Slurry must not reach the guide rail on top of a saw's wall. You're designing the outboard shield, which also holds up the cloth cover and carries the position gear.

Datum: the rail's seat for height, the wall's middle for length. The shield screws to the side of a 4,900 long beam with M8 at 12.5 below the seat, at ±450, ±1,350 and ±2,250. The beam's side is flat for 25 below the seat. Cover cases take 55 at each end of the beam. The cloth has to lie 50 above the seat; a slide passes at 55.

A glued tape, 10 wide, 1.5 thick and 4,700 long, runs centred 43 up. Its read head passes 13 out from the beam's side and wants 1.5 of air. Two switch flags need M6 threads 18 up, at -1,626, -1,590, 2,274 and 2,310. Left and right are one part; 120 a year.

Everything asked for sits on one straight strip, so this is a length of S235 flat bar, sawn, drilled, tapped and painted.

The height is 75: from 25 below the seat, where the beam's flat side ends, to 50 above it, where the cloth lies. That leaves 5 under the passing slide.

The thickness follows from the read head. Of the 13 mm, the tape takes 1.5 and the air gap 1.5, which leaves 10. Ten millimetres also gives the M6 flag screws a full thread without nuts behind, where the rail runs.

The bar is 4,788 long. Between the cover cases there are 4,790, so it drops in with 2 to spare. Six 9 mm holes take the M8 screws. Every bar gets the four flag threads, though only one side uses them; that costs four holes and four set screws, and saves a second part number. Left empty on the other side, the four threads would be open holes through the shield, level with the rail, and slurry could get in by them. So before that bar is fitted, each is closed with an M6 x 8 set screw. It goes in with a thread sealant that sets, as nothing behind stops the screw, and at 8 long in a 10 mm bar it stands out on neither face. The saw's model and parts list don't have these four set screws yet; they must be added to both.

CAD program (CadQuery, mm):

```python
"""Outer guard."""

import cadquery as cq


def pair(v):
    return [-v, v]


def row(count, pitch):
    return [(k - (count - 1) / 2) * pitch for k in range(count)]


BRIDGE_TRAVEL = 3900
CLEARANCE = {4: 4.5, 6: 6.6, 8: 9, 10: 11, 12: 13.5, 16: 17.5, 20: 22}  # ISO 273, medium
CUT_PLAY = 2
RAIL_BEAM_Z = 1300
RAIL_BEAM_L = 4900
RAIL_BEAM_H = 195
WAY_Z = RAIL_BEAM_Z + RAIL_BEAM_H
GUARD_T, GUARD_H, GUARD_SCREW_Z = 10, 75, 12.5
GUARD_SCREWS = row(6, 900)
FLAG_SCREW_Z = 1513
FLAG_HOLES = pair(18)  # M6; on the side without flags, M6 x 8 set screws in sealant close them
Y_BLOCK_Y = 342
ROLLER_L = 55
RACK_H = 50


def guard(length, *drilled):
    """A flat that stands along a way; y is the height above the way."""
    bar = cq.Workplane("XY", origin=(0, RACK_H - GUARD_H / 2, 0)).box(
        length, GUARD_H, GUARD_T, centered=(True, True, False)
    )
    for d, at in [(CLEARANCE[8], [(x, -GUARD_SCREW_Z) for x in GUARD_SCREWS]), *drilled]:
        bar = bar.faces(">Z").workplane(origin=(0, 0, 0)).pushPoints(at).hole(d)
    return bar


flag_screws = [
    (Y_BLOCK_Y + y + x, FLAG_SCREW_Z - WAY_Z) for y in pair(BRIDGE_TRAVEL / 2) for x in FLAG_HOLES
]

result = guard(RAIL_BEAM_L - 2 * ROLLER_L - CUT_PLAY, (6, flag_screws))
```
